Main half of a toy's closed gearbox: 50,000 a year. The gears should be visible and their grease stay inside.

Datum: output axis; x toward the motor, y up, z toward the toy's frame. Millimetres.

- Frame face at z = 15.1, with 7.6 bores at x = 20 and 40; joined by hand. In other models a similar pin enters from that side at x = −10.
- Output hub, 9.5 diameter, to z = 13.8; a 7.4 shaft passes through.
- Steel pins, 1.5 diameter, reach z = 13.5 at (21.26, 0), (13.70, −3.3) and (10.59, 3.8); their gears end at z = 5.8, 4.4 and 5.8.
- Motor along x: face at x = 32.5, axis at z = 3.7, body 20.1 with flats 15.1 apart in y, boss 6.1.
- Lid meets at z = −3; 2.2 tapping screws at x = −9 and 21.5, y = ±8.8.
- End cap from x = 53.6, with lugs 1.8 by 4 at x = 50.5, z = −3.
- Stall torque 0.10 N m.

Everything inside has to be seen and held in line, so I mould the half in smoked polycarbonate, which is clear and tough. Walls are 1.2 mm. All bosses and ribs point to the seam and are drafted that way, so pins, motor and gears drop in from one side.

Each steel pin stands in a blind 1.55 mm hole. Its boss stops 0.2 mm short of the gear. A ring on the wall, bored 9.7 mm, carries the output hub. The motor's face sits on a 1.5 mm bulkhead. The slot for its boss is open to the seam, and two pairs of ribs hold the flats.

On the frame side stand two cross pegs, 7.7 mm over the gripping ribs. They are 20 mm apart, so a stall loads each with 0.10 / 0.02 = 5 N. The socket at x = −10 is bored 7.65 mm, a little easy, because polycarbonate crazes under lasting strain. The screw pilots are 1.8 mm. Notches in the seam trap the end cap's lugs.

The part in CadQuery (millimetres):

```python
"""Gear case."""

import math
import cadquery as cq

PITCH = 10
THICK = 9.8  # every kit piece: 0.2 of play from layer to layer
DRAFT = 1
SLOPE = math.tan(math.radians(DRAFT))
LAND = 2.8  # what grips is left without draft over this length in each half of the mould
BORE = 7.6
MOUTH, MOUTH_DEEP, MOUTH_CONE = 8.4, 1.2, 0.4
PEG_D, PEG_ARM, PEG_LONG = 7.7, 1.6, 7.5  # two opposite ribs spring the wall of a hole oval, and pull out by a child's hand
PEG_GUIDE = BORE  # across the other two ribs: the wall draws in on them as it goes oval
LEAD_IN = 0.4
CASE_FRONT, CASE_BACK, CASE_END = -16, 53.6, 62.1
CASE_HIGH, CASE_WALL, CASE_R, CASE_EDGE = 22.8, 1.2, 1.6, 0.8
FRAME_X = 2 * PITCH
CASE_SIDE = FRAME_X - THICK / 2
CASE_INSIDE = CASE_SIDE - CASE_WALL
SEAM = -3
SOCKET_D, SOCKET_DEEP, SOCKET_FLOOR = 9.7, 7.6, 1.1
SOCKET_BORE = 7.65  # easier than the kit's hole: PC crazes under a lasting strain
FRONT_SOCKET, REAR_SOCKETS = -PITCH, (2 * PITCH, 4 * PITCH)
SCREWS = [(x, side * 8.8) for x in (-9, 21.5) for side in (1, -1)]  # the rear bosses stand clear of the crown gear's rim
RECESS_D, RECESS_FLOOR, SCREW_BOSS = 4.9, 7.2, 4.8
CASE_PILOT = 1.8
PILOT_DEEP = 6
HUB_D = 9.5
HUB_RING = 12
HUB_RING_HIGH = 2
PLAY = 0.2
FINE_MODULE = 0.5
PINION_TEETH = 8
SECOND_TEETH = 25
THIRD_TEETH = 23
OUTPUT_TEETH = 37
GEAR_PIN_LONG = 20
GEAR_PIN_FROM = -6.5
GEAR_PIN_SEAT = 1.55
PIN_BOSS = 4
STACK_TO, SECOND_TO = 5.8, 4.4  # the hubs of the gears on pins
SECOND_OFFSET, THIRD_OFFSET = -3.3, 3.8
MOTOR_FACE, MOTOR_AXIS = 32.5, 3.7  # the shaft's end stays clear of the crown gear's hub
MOTOR_FLATS = 15.1
MOTOR_BOSS = 6.1
CRADLE_RIBS, RIB, RIB_DRAFT = (36, 46), 1.5, 0.6
LUG_AT, LUG_LONG, LUG_WIDE = 50.5, 1.8, 4
SECOND_CENTRES, THIRD_CENTRES, FINAL_CENTRES = (FINE_MODULE * (PINION_TEETH + teeth) / 2 for teeth in (SECOND_TEETH, THIRD_TEETH, OUTPUT_TEETH))
THIRD_AT = (math.sqrt(FINAL_CENTRES**2 - THIRD_OFFSET**2), THIRD_OFFSET)
SECOND_AT = (THIRD_AT[0] + math.sqrt(THIRD_CENTRES**2 - (THIRD_OFFSET - SECOND_OFFSET) ** 2), SECOND_OFFSET)
CROWN_AT = (SECOND_AT[0] + math.sqrt(SECOND_CENTRES**2 - SECOND_OFFSET**2), 0)
GEAR_PINS = {CROWN_AT: STACK_TO, SECOND_AT: SECOND_TO, THIRD_AT: STACK_TO}  # each pin's place, and where its gear ends


def heading(a, b):
    return math.degrees(math.atan2(b[1] - a[1], b[0] - a[0]))


SIDES = (-1, 1)  # below, above


def tapered(outline, start, end, draft=DRAFT):
    """The outline carried from z = start to z = end, narrowing by the draft."""
    prism = outline.extrude(abs(end - start), taper=draft)
    if end < start:
        prism = prism.mirror("XY")
    return prism.translate((0, 0, start))


def disc(diameter, at=(0, 0)):
    return cq.Workplane("XY").moveTo(*at).circle(diameter / 2)


def oblong(x0, x1, y0, y1):
    return cq.Workplane("XY").moveTo((x0 + x1) / 2, (y0 + y1) / 2).rect(abs(x1 - x0), abs(y1 - y0))


def stadium(a, b, width):
    return (
        cq.Workplane("XY")
        .moveTo((a[0] + b[0]) / 2, (a[1] + b[1]) / 2)
        .slot2D(math.dist(a, b) + width, width, heading(a, b))
    )


def turned(*profile):
    """A body of revolution about Z from (radius, z) points."""
    return cq.Workplane("XZ").polyline(profile).close().revolve(360, (0, 0, 0), (0, 1, 0))


def drafted_cross(arm, length, *rim):
    """A cross from z = 0 up whose arms thin by the draft and end at a turned rim of (radius, z) points."""
    arms = (
        cq.Sketch()
        .rect(PITCH, arm)
        .rect(arm, PITCH)
        .clean()
        .reset()
        .vertices(cq.selectors.BoxSelector((-arm, -arm, -1), (arm, arm, 1)))
        .fillet(0.4)
    )
    return tapered(cq.Workplane("XY").placeSketch(arms), 0, length).intersect(turned((0, 0), *rim, (0, length)))


def upright_peg():
    """The peg as it stands on a moulding's face, along the pull of the mould."""
    root = MOUTH_DEEP + MOUTH_CONE
    grip, guide = (
        drafted_cross(PEG_ARM + 0.1, PEG_LONG, (tip + 0.1, 0), (tip, root), (tip, root + LAND), (tip - 0.05, PEG_LONG - LEAD_IN), (tip - LEAD_IN, PEG_LONG))
        for tip in (PEG_D / 2, PEG_GUIDE / 2)
    )
    ribs = cq.Workplane("XY").box(PITCH, 2 * PEG_ARM, PEG_LONG, centered=(True, True, False))
    return grip.intersect(ribs).union(guide)  # the two ribs along X grip


def case_outline(inset=0, back=CASE_BACK):
    front = CASE_FRONT + inset
    outline = (
        cq.Sketch()
        .push([((front + back) / 2, 0)])
        .rect(back - front, CASE_HIGH - 2 * inset)
        .reset()
        .vertices("<X")
        .fillet(CASE_R - inset)
    )
    return cq.Workplane("XY").placeSketch(outline)


def to_wall(at, width):
    """A boss or recess that runs out through the top or bottom wall."""
    return stadium(at, (at[0], math.copysign(CASE_HIGH, at[1])), width)


def case_socket():
    """The kit's hole as a blind socket in the side of the case."""
    floor = CASE_SIDE - SOCKET_DEEP
    return turned(
        (0, floor),
        (SOCKET_BORE / 2, floor),
        (SOCKET_BORE / 2, floor + LAND),
        (SOCKET_BORE / 2 + 0.05, CASE_SIDE - MOUTH_DEEP - MOUTH_CONE),
        (MOUTH / 2, CASE_SIDE - MOUTH_DEEP),
        (MOUTH / 2 + 0.03, CASE_SIDE),
        (0, CASE_SIDE),
    )


def case_room():
    """The hollow of the case, less the bosses, webs and ribs that stand in it."""
    floor = CASE_INSIDE
    socket_top = CASE_SIDE - SOCKET_DEEP - SOCKET_FLOOR
    room = (
        tapered(case_outline(CASE_WALL, CASE_END), SEAM, floor)
        .cut(tapered(disc(HUB_RING), floor, floor - HUB_RING_HIGH))
        .cut(tapered(disc(SOCKET_D, (FRONT_SOCKET, 0)), floor, socket_top))
        .cut(tapered(oblong(CASE_FRONT, FRONT_SOCKET - 1, 0.3 - SOCKET_D / 2, SOCKET_D / 2 - 0.3), floor, socket_top))
    )
    for x, y in SCREWS:  # webs tie the screw bosses to the sockets beside them
        if abs(x - FRONT_SOCKET) < SOCKET_D / 2:
            room = room.cut(tapered(stadium((FRONT_SOCKET, 0), (x, y), RECESS_D + 0.6), floor, socket_top))
    for at, end in GEAR_PINS.items():
        room = room.cut(tapered(disc(PIN_BOSS, at), floor, end + PLAY))
    for at in SCREWS:
        room = room.cut(tapered(to_wall(at, RECESS_D + 2.2), floor, RECESS_FLOOR - CASE_WALL))
        room = room.cut(tapered(to_wall(at, SCREW_BOSS), RECESS_FLOOR, SEAM))
    for x in CRADLE_RIBS:  # they hold the motor by its flats
        for way in SIDES:
            room = room.cut(tapered(oblong(x - RIB / 2, x + RIB / 2, way * MOTOR_FLATS / 2, way * CASE_HIGH), floor, SEAM, RIB_DRAFT))
    return room


def pin_seat(diameter, mouth, floor, land=LAND):
    """A cored hole: a lead-in, a drafted length, and at the bottom a land that is true to size."""
    radius = diameter / 2
    wide = radius + (floor - mouth - 0.3 - land) * SLOPE
    return turned((0, mouth), (wide + 0.3, mouth), (wide, mouth + 0.3), (radius, floor - land), (radius, floor), (0, floor))


case = (
    tapered(case_outline(), SEAM, CASE_SIDE)
    .faces(">Z")
    .edges("not >X")
    .fillet(CASE_EDGE)
    .cut(case_room())
)
for at in SCREWS:
    case = case.cut(tapered(to_wall(at, RECESS_D), CASE_SIDE, RECESS_FLOOR))
case = case.cut(case_socket().translate((FRONT_SOCKET, 0, 0)))

seat, mouth = (HUB_D + PLAY) / 2, CASE_INSIDE - HUB_RING_HIGH  # the bearing of the output hub
case = case.cut(
    turned(
        (0, mouth),
        (seat + 0.3, mouth),
        (seat, mouth + 0.3),
        (seat, CASE_INSIDE),
        (BORE / 2 + 0.1, CASE_INSIDE),
        (BORE / 2 + 0.1, CASE_SIDE),
        (0, CASE_SIDE),
    )
)

# notches for the end cap's lugs
case = case.cut(cq.Workplane("XY").box(LUG_LONG + PLAY, CASE_HIGH + 1, LUG_WIDE + PLAY).translate((LUG_AT, 0, SEAM)))

# seats the motor's face and centres its boss
boss_plane = cq.Workplane("YZ").workplane(offset=MOTOR_FACE + 1)
bulkhead = (
    tapered(oblong(MOTOR_FACE - RIB, MOTOR_FACE, -CASE_HIGH / 2 + 0.8, CASE_HIGH / 2 - 0.8), CASE_INSIDE, SEAM, RIB_DRAFT)
    .cut(boss_plane.moveTo(0, MOTOR_AXIS).circle(MOTOR_BOSS / 2 + 0.05).extrude(-4))
    .cut(
        cq.Workplane("YZ")
        .workplane(offset=MOTOR_FACE + 1)
        .polyline([
            (-MOTOR_BOSS / 2 - 0.8, SEAM),
            (MOTOR_BOSS / 2 + 0.8, SEAM),
            (MOTOR_BOSS / 2 + 0.05, MOTOR_AXIS),
            (-MOTOR_BOSS / 2 - 0.05, MOTOR_AXIS),
        ])
        .close()
        .extrude(-4)
    )
)
case = case.union(bulkhead)

for (x, y), end in GEAR_PINS.items():
    case = case.cut(pin_seat(GEAR_PIN_SEAT, end + PLAY, GEAR_PIN_FROM + GEAR_PIN_LONG + PLAY).translate((x, y, 0)))
for x, y in SCREWS:
    case = case.cut(pin_seat(CASE_PILOT, SEAM, SEAM + PILOT_DEEP).translate((x, y, 0)))
    case = case.cut(tapered(disc(CASE_PILOT, (x, y)), SEAM + PILOT_DEEP, RECESS_FLOOR - CASE_WALL))  # cored on to the wall
for x in REAR_SOCKETS:
    case = case.union(upright_peg().translate((x, 0, CASE_SIDE)))

result = case
```
